This is the core of a disc-storage arm at the back of a home gym. It sticks out level from a hollow post and carries a steel sleeve, on which the discs hang.

Measure from the inside of the post's front wall, rearward:
- The front wall is 2 mm thick, with an 11 mm hole. An M10 x 25 screw with a 2 mm washer comes through it and pulls your part against the wall.
- The rear wall, from 46 to 48 mm, has a 28.5 mm hole.
- A 4 mm collar is welded on at 52 to 56 mm.
- The sleeve's inner flange, bore 28.5 mm, lies at 57 to 61 mm.
- The sleeve's 4 mm end plate starts at 306 mm. A second M10 x 25 screw and washer clamp it to your part's end.

Discs weigh 400 N on each arm, centred about 200 mm from the datum. Quantity: 3,000 a year.

Both ends need a strong M10 thread, and a solid bar gives that without welded plugs. I use 28 mm bright bar in S235, which slides into the 28.5 mm holes as bought.

The length is 306 mm, from the front wall to the sleeve's end plate, so each screw clamps its joint directly. The screws enter by 21 mm at the post and 19 mm at the sleeve. The threads are 24 mm deep, with the tapping holes 5 mm deeper, so neither screw bottoms.

The discs act about 152 mm behind the rear wall: 400 x 152 = 61 Nm. A 28 mm bar has a section modulus of 2,155 mm³, so it sees only 28 MPa. The two walls share the moment.

It is sawn, then drilled and tapped at both ends. The threads are masked when the bar is powder coated with its collar.

The model, in FreeCAD:

```python
"""Storage peg."""

import FreeCAD as App
import Part
from FreeCAD import Vector

TUBE = 50
HALF = TUBE / 2
WALL = 2
PLATE = 4
M10 = 10
REAR_Y = 510
BAR_D = 28
SLEEVE_L = 275
DISC_DEPTH = 22
TAP_DEPTH = 24
PEG_END = SLEEVE_L - DISC_DEPTH - PLATE
STORE_Y = 544
STORE_PEG_L = STORE_Y + PEG_END - (REAR_Y - HALF + WALL)

length = STORE_PEG_L
d = BAR_D

bar = Part.makeCylinder(d / 2, length)
for z, inward in ((0, Vector(0, 0, 1)), (length, Vector(0, 0, -1))):
    end = Vector(0, 0, z)
    bar = bar.cut(Part.makeCylinder(M10 / 2, TAP_DEPTH, end, inward))
    bar = bar.cut(Part.makeCylinder((M10 - 1.5) / 2, TAP_DEPTH + 5, end, inward))

result = bar
Part.show(result)
```
